This slider clamps one leg of a soft pump tube so that the rollers cannot drag it along.

- Datum: y from the pump axis, z back from the holder's front face, in mm.
- Pocket: 4.3 wide, y 4.5 to 18.1, z 2 to 13, closed behind by a flat plate.
- The 2 mm front wall has a 2.3 wide slot along the pocket, and a 4.3 wide window from y = 4.5 to 7.95.
- Tube: 2.2 to 5 across, centred near y = 17, z = 7, against a wall at y = 19.8. It is pushed in from the front.
- Spring: 3.5 outside, 14 free, 0.42 N/mm, standing on the pocket's end at y = 4.5, z = 7.
- A thumb must be able to draw the slider back, and it must not fall out with the plate removed.
- 20,000 a year; ethanol wipes.

The slider has to run dry in a plastic pocket, so it is moulded in acetal, 4 wide and 10.1 long.

- Its front edge slopes back 3.5 over a height of 6.8, a 27° lead-in. A tube pushed from the front drives the jaw back by itself. The slope continues on a 2 mm fin through the front slot, so the tube meets it before the holder's face.
- A V notch, 0.3 deep, centres the tube. From the notch to the wall the gap runs from 2 to 5.5, which covers 2.2 to 5.
- A slot 3.7 high takes the spring up to y = 15. The force is (14 - 10.5) x 0.42 = 1.5 N fully forward and 2.7 N on a 5 mm tube.
- The thumb tab, 3 long and 3 high, starts at y = 8. There it overhangs the slot's edges and keeps the jaw in; drawn fully back, it passes the window.

The model, in FreeCAD:

```python
"""Jaw. A slider with a lead-in of 27 degrees, a V notch for the tube and a slot for its spring. Its thumb tab overhangs the holder's slot, and keeps it in."""

import FreeCAD as App
import Part
from FreeCAD import Vector

SIDE = 57
SPLIT = 13
WALL = 2
PLAY = 0.2
SLIDE = 0.3
TUBE_Z = 7  # the plane of the tube, and of the jaw's notch and spring
JAW_Y, JAW_T, JAW_TRAVEL, JAW_NOTCH = (8, 18.1), 4, 3.5, 0.3  # for tubes of 2.2 to 5
FIN_T, FIN_H, TAB_L, TAB_H = 2, 1.2, 3, 3  # the lead-in and the thumb tab stand out of the holder's front
JAW_SPRING_Y, JAW_SEAT, JAW_OPEN = JAW_Y[0] - JAW_TRAVEL, 15, 3.2  # the tube holds each jaw back by JAW_OPEN
JAW_SPRING = {"wire": 0.35, "outer": 3.5, "active_coils": 10, "free_length": 14, "fitted_length": JAW_SEAT - JAW_OPEN - JAW_SPRING_Y}

(back, face), low, top = JAW_Y, WALL + SLIDE / 2, SPLIT - SLIDE / 2
profile = [(back, -FIN_H), (face - JAW_TRAVEL, -FIN_H), (face, TUBE_Z - 1.4), (face - JAW_NOTCH, TUBE_Z),
           (face, TUBE_Z + 1.4), (face, top), (back, top), (back, -FIN_H)]
jaw = Part.Face(Part.makePolygon([Vector(-JAW_T / 2, y, z) for y, z in profile])).extrude(Vector(JAW_T, 0, 0))

slot_h = JAW_SPRING["outer"] + PLAY
jaw = jaw.cut(Part.makeBox(JAW_T, face - back, slot_h, Vector(-JAW_T / 2, JAW_SEAT - (face - back), TUBE_Z - slot_h / 2)))
for x in (-FIN_T / 2 - JAW_T, FIN_T / 2):
    jaw = jaw.cut(Part.makeBox(JAW_T, SIDE, SPLIT, Vector(x, 0, low - SPLIT)))

tab_z = -SLIDE / 2 - TAB_H
tab = Part.makeBox(JAW_T, TAB_L, TAB_H, Vector(-JAW_T / 2, back, tab_z))
tab = tab.makeFillet(0.6, [e for e in tab.Edges
                           if abs(e.CenterOfMass.z - tab_z) < 1e-4 and abs(e.CenterOfMass.x) < 1e-4])

result = jaw.fuse(tab).removeSplitter()
Part.show(result)
```
